This cap closes the front of a small potted switch and lets its lead out upward. Zero is the finished switch's front face and underside, in mm; y runs back, z up.

The housing starts at y 0.7. It is 5.7 wide and 9.4 high outside, and its mouth is 4.1 x 7.8 with 0.7 corners. Its roof has a notch 3 wide, open to the front, that ends round the lead. The lead is 2.8 thick and stands upright at y 3.4. The circuit board, 3.4 wide and 0.8 thick, starts at y 0.8 with its underside at z 2.9, and needs holding at this end while the lead is soldered.

Afterwards the switch stands on this cap while liquid epoxy is poured in from the other end. None may run out at the mouth, the notch or the lead. The lead must then stand a 56 N pull, most of it taken by the resin. 50,000 a year.

One PA6 moulding does three jobs. A 0.7 mm plate, with the housing's own outline, closes the mouth. From its top a hood 4.4 mm wide runs back to 6.2 mm and covers the notch, so the housing can keep an open notch and the lead needn't be threaded through it. The hood is bonded to the roof all round the notch: its draft lifts it up to 0.06 mm off the roof, and liquid resin would creep out there.

The hood's hole is a cone, 3 mm at the top and 2.5 mm at the bottom. That lower edge bites into the 2.8 mm jacket, keeps liquid resin in and adds some grip to the resin's.

Behind the plate a hollow plug, 1 mm long, centres the cap with 0.1 mm all round for adhesive. A 0.9 mm slot across the plug holds the board's front end, so cap, board and lead are soldered and put in as one. The mould parts at the back of the plate, and a side pin forms the cone.

The part in CadQuery (millimetres):

```python
"""Block cap."""

import math
import cadquery as cq

EDGE = 0.3  # broken edges and lead-ins
DRAFT = 0.6  # degrees
GLUE = 0.1  # bond line
LEAD_D = 2.8
BOARD_THICK = 0.8
BOARD_PLAY = 0.05  # above and below the board in the plug's slot
RAIL_LEAD = 0.2
BLOCK_WIDTH = 5.7
BLOCK_HEIGHT = 9.4
BLOCK_BEVEL = 0.65
BLOCK_WALL = 0.8
BLOCK_ROOM_CORNER = 0.7
BLOCK_CAP_THICK = 0.7
BLOCK_CAP_EDGE = 0.2
BLOCK_CAP_PLUG = 1
BLOCK_PLUG_WALL = 0.6
BLOCK_HOOD = (4.4, 6.2, 1.3)  # the cap's top, round the lead: across, along and high
BLOCK_NECK = 2.5  # the hood's hole narrows to an edge that bites into the jacket and keeps the resin in
BLOCK_LEAD_Y = 3.4
BLOCK_BOARD_Z = 2.9  # its underside
LUG_Z = 4.3


def tan(degrees):
    return math.tan(math.radians(degrees))


def across(y):
    """The workplane across a switch at y: sketches have -x across and z up, and its normal points to the back."""
    return cq.Workplane(cq.Plane(origin=(0, y, 0), xDir=(-1, 0, 0), normal=(0, 1, 0)))


def both_sides(*corners):
    return [*corners, *[(-x, z) for x, z in reversed(corners)]]


def block_outline():
    """The switch seen from the front: widest at the height LUG_Z, and drafted upward and downward from there."""
    half = BLOCK_WIDTH / 2
    low, high = half - (LUG_Z - EDGE) * tan(DRAFT), half - (BLOCK_HEIGHT - BLOCK_BEVEL - LUG_Z) * tan(DRAFT)
    return both_sides((low - EDGE, 0), (low, EDGE), (half, LUG_Z), (high, BLOCK_HEIGHT - BLOCK_BEVEL), (high - BLOCK_BEVEL, BLOCK_HEIGHT))


wide, long, high = BLOCK_HOOD
cap = across(0).polyline(block_outline()).close().extrude(BLOCK_CAP_THICK)

# Hood, which grips the lead
hood = (
    cq.Sketch()
    .push([(0, BLOCK_HEIGHT + high / 2)])
    .rect(wide, high)
    .reset()
    .vertices(">Y")
    .fillet(EDGE)
    .reset()
)
cap = (
    cap.union(across(0).placeSketch(hood).extrude(BLOCK_CAP_THICK))
    .faces("<Y")
    .edges()
    .chamfer(BLOCK_CAP_EDGE)
    .union(across(BLOCK_CAP_THICK).placeSketch(hood).extrude(long - BLOCK_CAP_THICK, taper=DRAFT))
    .faces(">Y")
    .edges("not <Z")
    .fillet(BLOCK_CAP_EDGE)
    .cut(
        cq.Workplane(
            obj=cq.Solid.makeCone(
                BLOCK_NECK / 2, LEAD_D / 2 + GLUE, high, pnt=cq.Vector(0, BLOCK_LEAD_Y, BLOCK_HEIGHT), dir=cq.Vector(0, 0, 1)
            )
        )
    )
)

# Plug, which locates it in the housing's mouth, with a slot that holds the board's front end
inset = 2 * (BLOCK_WALL + GLUE + BLOCK_PLUG_WALL)
room = (
    across(BLOCK_CAP_THICK)
    .center(0, BLOCK_HEIGHT / 2)
    .rect(BLOCK_WIDTH - inset, BLOCK_HEIGHT - inset)
    .extrude(BLOCK_CAP_PLUG)
    .edges("|Y")
    .fillet(EDGE)
)
slot = (
    across(BLOCK_CAP_THICK)
    .center(0, BLOCK_BOARD_Z + BOARD_THICK / 2)
    .rect(BLOCK_WIDTH, BOARD_THICK + 2 * BOARD_PLAY)
    .extrude(BLOCK_CAP_PLUG)
)
plug = (
    across(BLOCK_CAP_THICK)
    .center(0, BLOCK_HEIGHT / 2)
    .rect(BLOCK_WIDTH - 2 * (BLOCK_WALL + GLUE), BLOCK_HEIGHT - 2 * (BLOCK_WALL + GLUE))
    .extrude(BLOCK_CAP_PLUG)
    .edges("|Y")
    .fillet(BLOCK_ROOM_CORNER)
    .cut(room)
    .cut(slot)
    .faces(">Y")
    .edges()
    .chamfer(RAIL_LEAD)
)

result = cap.union(plug)
```
